- Wheel hub of a small rover, which turns round its own gear motor. Fifteen a year.
- Datum: the leg's middle plane, z = 0, on the axle; z points outward.
- Tyre: rubber, bore 68, width 44, its middle at z = 2.5. It is pushed on from the inner side and glued to the rim.
- Drive: a hexagon of 12 across flats from z = 16.5 to 31.5, with an M4 thread in its outer end.
- Inside, a fixed motor housing reaches a radius of 29.5, and its screws reach z = 15.4. A fixed bracket begins at z = −27 and inward.
- Wheel load 28 N; torque 0.5 N m steady, 0.9 at the peak.
- Dry test bed with stones, 15 to 30 °C.

The motor sits inside the wheel, so the hub is a drum that is open toward the leg and carried only at its outer end.

I print it in PETG, open side down, with supports under the dish. The rim is 68 mm outside with a 2 mm wall. Its inside radius of 32 mm clears the fixed housing by 2.5 mm. A lip 1 mm high at the outer edge stops the tyre.

The web is about 2.5 mm thick and dished outward to a boss of 32 mm. That makes room for the hexagon: a socket of 12.2 mm across flats and 8 mm deep, with a coned mouth that finds the drive. The wheel load acts about 25 mm inward of the socket, a moment of 0.7 N m, which the boss spreads into the web.

An end wall of 2.5 mm with a 4.5 mm hole takes the central screw, so one screw frees the wheel.

CAD program (FreeCAD, mm):

```python
"""Hub. Dished wheel hub about z, measured from the leg's middle plane."""

import math
import FreeCAD as App
import Part
from FreeCAD import Vector

M4_FREE = 4.5
LEAD_IN = 0.4
WHEEL_W = 44
WHEEL_Y = 2.5
RIM_D = 68
RIM_WALL = 2
HUB_TIP, HUB_END, HUB_BOSS_D, WHEEL_HEX = 34, 2.5, 32, 12  # 12 mm wheel hexagon


def rounded(before, corner, after, radius):
    """Start, middle and end of the arc that rounds a corner."""
    u = (before - corner).normalize()
    v = (after - corner).normalize()
    half = u.getAngle(v) / 2
    setback = radius / math.tan(half)
    inward = (u + v).normalize()
    middle = corner + inward * (radius / math.sin(half) - radius)
    return corner + u * setback, middle, corner + v * setback


rim, boss, back, face = RIM_D / 2, HUB_BOSS_D / 2, WHEEL_Y - WHEEL_W / 2, WHEEL_Y + WHEEL_W / 2
socket = HUB_TIP - HUB_END - 8

section = [Vector(x, 0, z) for x, z in (
    (rim - RIM_WALL, back), (rim - LEAD_IN, back), (rim, back + 1), (rim, face), (rim + 1, face), (rim + 1, face + 1), (rim - 3, face + 1), (rim - 5, face),
    (boss + 3, face + 1), (boss, face + 4), (boss - 1, HUB_TIP), (0, HUB_TIP), (0, socket), (boss - 1, socket), (boss + 2, face - 1.5), (rim - RIM_WALL, face - 2.5))]
radii = {10: 4, 8: 3}  # corner index: fillet radius

edges = []
last = section[-1]
for i, point in enumerate(section):
    if i in radii:
        start, middle, end = rounded(section[i - 1], point, section[i + 1], radii[i])
        edges.append(Part.LineSegment(last, start).toShape())
        edges.append(Part.Arc(start, middle, end).toShape())
        last = end
    else:
        edges.append(Part.LineSegment(last, point).toShape())
        last = point
hub = Part.Face(Part.Wire(edges)).revolve(Vector(0, 0, 0), Vector(0, 0, 1), 360)

hex_r = (WHEEL_HEX / 2 + 0.1) / math.cos(math.radians(30))
corners = [Vector(hex_r * math.cos(math.radians(60 * i)), hex_r * math.sin(math.radians(60 * i)), socket) for i in range(6)]
hexagon = Part.Face(Part.makePolygon(corners + [corners[0]]))
hub = hub.cut(hexagon.extrude(Vector(0, 0, HUB_TIP - HUB_END - socket)))
hub = hub.cut(Part.makeCone(WHEEL_HEX / 2 + 1.2, WHEEL_HEX / 2, 1.2, Vector(0, 0, socket)))
hub = hub.cut(Part.makeCylinder(M4_FREE / 2, HUB_TIP - socket + 1, Vector(0, 0, socket)))

result = hub.removeSplitter()
Part.show(result)
```
